The cheek is the outer board of a three-sheave rope block. It guards rope and sheave, and houses one end of the sheave pin. 400 a year.

Datum: middle of the shell, on the slot-side face; X runs toward the tail.

- Pin: 24.8 mm, at X = 9. Its head, 26 mm square with corners cut to 32 mm diameter and 12 mm high, must not turn and lies under the cover.
- Cover: 50 mm disc, 2 mm thick, up to 1 mm proud; two 3 × 20 mm screws at 21 mm either side of the pin along X.
- Steel strap in the slot-side face: 45 × 6.5 mm, entering from the crown, round tip at X = 44. It may wander 1.15 mm in depth and must not stand out.
- Four 8 mm rivets at X = ±90, Y = ±32, on 16 × 1.6 mm washers.
- Rope reaches Y = ±80.
- A steel shoulder stands at X = −113.
- Wooden spacers lie against the slot-side face, from X = −70 to the crown and from X = 75 to the tail; the slot is open between them.
- No hoisting load; knocks, salt spray, varnished spars nearby.

Knocks against varnish call for wood: ash, grain lengthwise, routed from two sides and oiled. Two arcs of 170 mm radius make an oval 218 × 168 mm, which covers the rope by 4 mm and stops 4 mm short of the steel shoulder. A 10 mm bevel softens the outside.

The strap's groove is 9 mm deep, which leaves 1.25 mm on each face of the strap for its 1.15 mm of wander. It is 46.8 mm wide, so 4.4 mm of wood remains beside the two rivet holes at the crown.

From the outside, a 26.6 mm square recess, 13.6 mm deep, holds the pin's head. Its 3.5 mm corners suit a router cutter and clear the head's cut corners. At 32 mm thick, the board keeps 9.4 mm between recess and groove. The screw pilots stop 3.5 mm above the groove. Shallow round seats take the cover and washers.

CAD program (FreeCAD, mm):

```python
"""Cheek."""

import FreeCAD as App
import Part
from FreeCAD import Vector
from math import asin, degrees, sqrt

LENGTH, BREADTH = 218, 168
SIDE_R, CORNER_R = 170, 30
CHEEK_T = 32
SLOT_CROWN = 70
BEVEL = 10  # round the outside of each cheek
EASE = 2.5  # chamfer on the slots' edges, dying out toward the spacers
RIVET_HOLE = 8.4
RIVET_X = 90
RIVET_Y = 32
SEAT_D, SEAT_DEPTH = 18, 1.5
PIN_X = 9  # toward the tail, so that the rope passes at the crown only
BOARD_HOLE = 25.5
HEAD_FLATS = 26
HEAD_T = 12
SOCKET_PLAY, SOCKET_R = 0.6, 3.5  # square recess for the pin's head
COVER_D = 50
COVER_PLAY = 1
COVER_SUNK = 1
SCREW_X = 21
PILOT_D = 2.1
PILOT_DEPTH = 19.5
STRAP_T, STRAP_W, STRAP_END = 6.5, 45, 35
IRON_PLAY = 0.9
OUTER_PLAY = 1.25  # on both faces of the outer straps, for the scatter and swelling of the stacked boards
CROWN = -LENGTH / 2
SIDE_C = SIDE_R - BREADTH / 2  # from the middle to the centre of a side's arc
SLOT_Y = sqrt(SIDE_R**2 - SLOT_CROWN**2) - SIDE_C  # half the breadth at the slot's end
EASE_SAG = BREADTH / 2 - EASE - SLOT_Y
EASE_R = (SLOT_CROWN**2 + EASE_SAG**2) / (2 * EASE_SAG)
GROOVE_DEPTH = STRAP_T + 2 * OUTER_PLAY
FORK_TIP = PIN_X + STRAP_END
SOCKET_DEPTH = COVER_SUNK + SOCKET_PLAY + HEAD_T
RIVETS = [(a * RIVET_X, b * RIVET_Y) for a in (-1, 1) for b in (-1, 1)]
SCREWS = [(PIN_X + a * SCREW_X, 0) for a in (-1, 1)]


def upright_edges(shape):
    return [e for e in shape.Edges if abs(e.tangentAt(e.FirstParameter).z) > 0.999]


def oval():
    """Outline of the shell: two long arcs and blunt ends."""
    x, y = LENGTH / 2, sqrt(SIDE_R**2 - (LENGTH / 2) ** 2) - SIDE_C
    a, b, c, d = Vector(-x, -y, 0), Vector(x, -y, 0), Vector(x, y, 0), Vector(-x, y, 0)
    return Part.Wire([
        Part.Arc(a, Vector(0, -BREADTH / 2, 0), b).toShape(),
        Part.LineSegment(b, c).toShape(),
        Part.Arc(c, Vector(0, BREADTH / 2, 0), d).toShape(),
        Part.LineSegment(d, a).toShape(),
    ])


def strap_groove():
    # Open toward the crown, so that the steel strap slides in
    start, end = CROWN - STRAP_W, FORK_TIP + IRON_PLAY
    r = STRAP_W / 2 + IRON_PLAY
    a, b = Vector(end - r, r, 0), Vector(end - r, -r, 0)
    sides = Part.makePolygon([a, Vector(start, r, 0), Vector(start, -r, 0), b])
    tip = Part.Arc(b, Vector(end, 0, 0), a).toShape()
    return Part.Face(Part.Wire(sides.Edges + [tip])).extrude(Vector(0, 0, GROOVE_DEPTH))


def head_socket():
    # Keeps the pin from turning
    side = HEAD_FLATS + SOCKET_PLAY
    corner = Vector(PIN_X - side / 2, -side / 2, CHEEK_T - SOCKET_DEPTH)
    socket = Part.makeBox(side, side, SOCKET_DEPTH, corner)
    return socket.makeFillet(SOCKET_R, upright_edges(socket))


def eased_edges():
    """What the chamfers take off both long edges of a face at z = 0."""
    y = BREADTH / 2 - EASE
    section = Part.Face(Part.makePolygon([
        Vector(0, y - 1, -1),
        Vector(0, y + 2 * EASE, -1),
        Vector(0, y + 2 * EASE, 2 * EASE),
        Vector(0, y - 1, -1),
    ]))
    centre, axis = Vector(0, y - EASE_R, 0), Vector(0, 0, 1)
    angle = degrees(asin(LENGTH / 2 / EASE_R))
    section.rotate(centre, axis, -angle)
    edge = section.revolve(centre, axis, 2 * angle)
    return [edge, edge.mirror(Vector(0, 0, 0), Vector(0, 1, 0))]


def holes(points, diameter, depth=CHEEK_T):
    """Drilled down from the outside of the cheek."""
    return [
        Part.makeCylinder(diameter / 2, depth, Vector(x, y, CHEEK_T - depth))
        for x, y in points
    ]


# The grooved face is z = 0
cheek = Part.Face(oval()).extrude(Vector(0, 0, CHEEK_T))
cheek = cheek.makeFillet(CORNER_R, upright_edges(cheek))
rim = [e for e in cheek.Edges if e.CenterOfMass.z > CHEEK_T - 0.01]
cheek = cheek.makeChamfer(BEVEL, rim)
cheek = cheek.cut(strap_groove())
cheek = cheek.cut(eased_edges())
cheek = cheek.cut(head_socket())

for tools in (
    holes([(PIN_X, 0)], BOARD_HOLE),
    holes(RIVETS, RIVET_HOLE),
    holes([(PIN_X, 0)], COVER_D + COVER_PLAY, COVER_SUNK),
    holes(RIVETS, SEAT_D, SEAT_DEPTH),
    holes(SCREWS, PILOT_D, PILOT_DEPTH),
):
    cheek = cheek.cut(tools)

result = cheek.removeSplitter()
Part.show(result)
```
